Each of these contacts carries 15 A at 600 V from a plug's socket to a 12 AWG lead, whose stripped strands are 2.3 mm across, and no gas may pass along it into a vacuum. It stands in a 3.5 mm hole through a 6 mm insulator: 8 mm must project in front, 2.39 mm thick, while behind it casting epoxy surrounds everything for 47.7 mm, the last 19 mm of which the lead's insulation needs. Four share a 9 mm circle, 6.36 mm from centre to centre, with at least 1.5 mm to be kept between live metal, and an earthed 18.6 mm bore surrounds them behind the insulator; 2,000 a year.

Beryllium copper is strong enough for a thin pin that gets knocked, and at 15 A it wastes under 0.1 W. The pin is turned, and gold-plated for the socket.

A 3.46 mm neck fits the insulator's hole, and a 4.6 mm shoulder stops against its back. Neighbouring shoulders stay 1.76 mm apart.

Three grooves in the 3.8 mm shank, 3 mm across at the bottom and 1.5 mm wide, are left unplated for the epoxy. They give the resin faces to shrink onto, so gas cannot follow a straight path along the metal.

The solder cup, 2.5 mm wide and 6.5 mm deep, is blind: 13.5 mm of solid metal lies between it and the insulator. A sight hole would open a path, so the cup is cut away on one side instead, over its last 3.5 mm, for the soldering iron. The nose has a 1 mm radius to find its socket.

The model, in CadQuery:

```python
"""Pin."""

import cadquery as cq

INSERT_T = 6
NOSE_D, NOSE_L, NOSE_R, NECK_D = 2.39, 8, 1, 3.46
SHOULDER_D, SHOULDER_T, SHANK_D, TAIL_L = 4.6, 1.2, 3.8, 20
WAIST_D, WAIST_W, WAISTS = 3, 1.5, (3, 6.5, 10)  # the resin seals in these unplated grooves
CUP_D, CUP_DEPTH, SCALLOP_L, SCALLOP_R = 2.5, 6.5, 3.5, 2

pin = (
    cq.Workplane("XY")
    .circle(NOSE_D / 2)
    .extrude(INSERT_T + NOSE_L)
    .faces(">Z")
    .edges()
    .fillet(NOSE_R)
    .union(cq.Workplane("XY").circle(NECK_D / 2).extrude(INSERT_T))
    .union(cq.Workplane("XY").circle(SHOULDER_D / 2).extrude(-SHOULDER_T))
    .union(cq.Workplane("XY").circle(SHANK_D / 2).extrude(-TAIL_L))
)

for z in WAISTS:
    pin = pin.cut(
        cq.Workplane("XY", origin=(0, 0, -z))
        .circle(SHANK_D)
        .circle(WAIST_D / 2)
        .extrude(-WAIST_W)
    )

pin = pin.faces("<Z").workplane().hole(CUP_D, CUP_DEPTH)

# the cup opens outward, to the soldering iron
scallop = (
    cq.Workplane("XZ")
    .center(SHANK_D, -TAIL_L)
    .rect(2 * SHANK_D, 2 * SCALLOP_L)
    .extrude(SHANK_D, both=True)
    .edges("|Y")
    .fillet(SCALLOP_R)
)

result = pin.cut(scallop)
```
